Front post for one end of a transformer frame, 150 a year. Positions are in mm from its outer front corner at the bottom: inward along the frame x up.

- Clamp: five M16 studs with 30 mm washers, 7.7 kN each, at 30, 82, 134 x 221 and 49, 108 x 1,439.5. They press the post on a pad covering 37 to 145 x 246.5 to 1,370.5.
- Yoke's back: pushes outward with up to 7.5 kN on each of three blocks, 100 high, centred 32.5 behind the front face, at 315.5, 808.5 and 1,301.5 up. Tie plates hold the post there, hooked over three pegs, 30 x 24 x 5, welded to the long leg's inner face at the same heights, centred 91 inward.
- Top rail: M20 side bolt, 60.3 behind the front face, 1,658.5 up, lifting 4,450 N. Rail top at 1,701.5.
- Standoffs: M10 studs at 38 x 407.5, 889.5, 1,371.5.
- Barrier bracket: M6 at 124 x 78.5.
- Rating plate: 2.5 mm pins at 12, 136 x 1,548.5, 1,600.5.

A foot plate is welded on underneath.

The post presses the yoke from the front and also holds it from behind, which calls for two legs. I use rolled S235 angle, 152.4 x 101.6 x 9.5 mm, sawn to 1,701.5 mm to finish level with the rail, then drilled and tapped. The foot and the pegs are welded to the bare steel, and only then is the post painted.

The long leg takes the five studs in 17.5 mm holes. The innermost washer reaches 134 + 15 = 149 mm, just inside the leg's edge.

The short leg stiffens the post between the stud groups and meets the push of the yoke's back. The blocks press 23 mm from the long leg's inner face. On a strip as high as one block that gives 7,500 x 23 / (100 x 9.5² / 6) = 115 MPa, about half of yield. The rail's M20 bolt passes through the same leg and bears on it with 4,450 / (20 x 9.5) = 23 MPa.

The three standoff holes are tapped M10, because the pad leaves no room for nuts behind them. The bracket's hole is tapped M6.

The model, in CadQuery:

```python
"""Near front upright."""

import cadquery as cq

SIDES = (-1, 1)
CLEAR = {3: 3.4, 4: 4.5, 6: 6.6, 10: 11, 12: 14, 16: 17.5, 20: 22}  # clearance holes by thread
SKID = 89
FOOT_T = 9.5
BASE_Z = SKID + FOOT_T
FRAME_X, TOP_Z = 524, 1800
ANGLE_W, ANGLE_D, ANGLE_T = 152.4, 101.6, 9.5  # L6 x 4 x 3/8 with square root and toes
CLAMP_Y = 140
FACE_Y = CLAMP_Y + ANGLE_T
LOW_STUD_Z = 319.5
HIGH_STUD_Z = 1538
STUDS = [(x, LOW_STUD_Z) for x in (390, 442, 494)] + [(x, HIGH_STUD_Z) for x in (416, 475)]
EARTH_X = 417
EARTH_Z = 151.5
NEMA_PITCH, NEMA_HOLE = 44.45, 14.3  # NEMA two-hole earth pad on the far rear upright
RAIL_W = 101.6
RAIL_Y = CLAMP_Y - RAIL_W / 2
SIDE_BOLT_Z = 1757
LIMB_PITCH = 493
BARRIER_X, BARRIER_T = -295, 6  # fillers lie on the near side of this plane, panels on the far side
FILLER_X = BARRIER_X - BARRIER_T
LOWER_BRACKET = dict(y=FACE_Y, z=177, wide=25, long=135, hole=99)
PHASE_PITCH = 482
LINE_X, LINE_Z = -486, [506 + k * PHASE_PITCH for k in range(3)]
PLATE_X = -450
PLATE_Z = 1673
PLATE_PINS = [(a * 62, b * 26) for a in SIDES for b in SIDES]
PIN_D = 2.5
BLOCK_AT = (FRAME_X, -92, 1650)
BLOCK_FIX = 35
MOUNT_Y, MOUNT_Z, TRIP_Z = -120, [490 + k * LIMB_PITCH / 2 for k in range(5)], 1765


def upright_holes(end, side):
    """Holes of the long leg as (x, z, d) and of the short leg as (y, z, d), from the heel's lower end."""
    face = [(end * x, z, CLEAR[16]) for x, z in STUDS]
    flank = [(side * RAIL_Y, SIDE_BOLT_Z, CLEAR[20])]
    if end < 0:
        face += [(FILLER_X - LOWER_BRACKET["hole"], LOWER_BRACKET["z"], 6)]  # tapped M6
    if end < 0 and side < 0:
        face += [(LINE_X, z, 10) for z in LINE_Z]  # tapped M10
        face += [(PLATE_X + u, PLATE_Z + v, PIN_D) for u, v in PLATE_PINS]
    if end > 0 and side < 0:
        face += [(EARTH_X, EARTH_Z, CLEAR[12])]
        flank += [(BLOCK_AT[1] + s * BLOCK_FIX, BLOCK_AT[2], 3) for s in SIDES]  # tapped M3
        flank += [(MOUNT_Y, z, 4) for z in (*MOUNT_Z, TRIP_Z)]  # tapped M4
    if end > 0 and side > 0:
        face += [(EARTH_X, EARTH_Z + k * NEMA_PITCH, NEMA_HOLE) for k in range(2)]
    return ([(x - end * FRAME_X, z - BASE_Z, d) for x, z, d in face],
            [(y - side * FACE_Y, z - BASE_Z, d) for y, z, d in flank])


end = -1
side = -1

face, flank = upright_holes(end, side)
result = (
    cq.Workplane("XY")
    .polyline([
        (0, 0),
        (-end * ANGLE_W, 0),
        (-end * ANGLE_W, -side * ANGLE_T),
        (-end * ANGLE_T, -side * ANGLE_T),
        (-end * ANGLE_T, -side * ANGLE_D),
        (0, -side * ANGLE_D),
    ])
    .close()
    .extrude(TOP_Z - BASE_Z)
)
for plane, holes in (("XZ", face), ("YZ", flank)):
    drills = cq.Workplane(plane)
    for u, v, d in holes:
        drills = drills.moveTo(u, v).circle(d / 2)
    result = result.cut(drills.extrude(ANGLE_T, both=True))
```
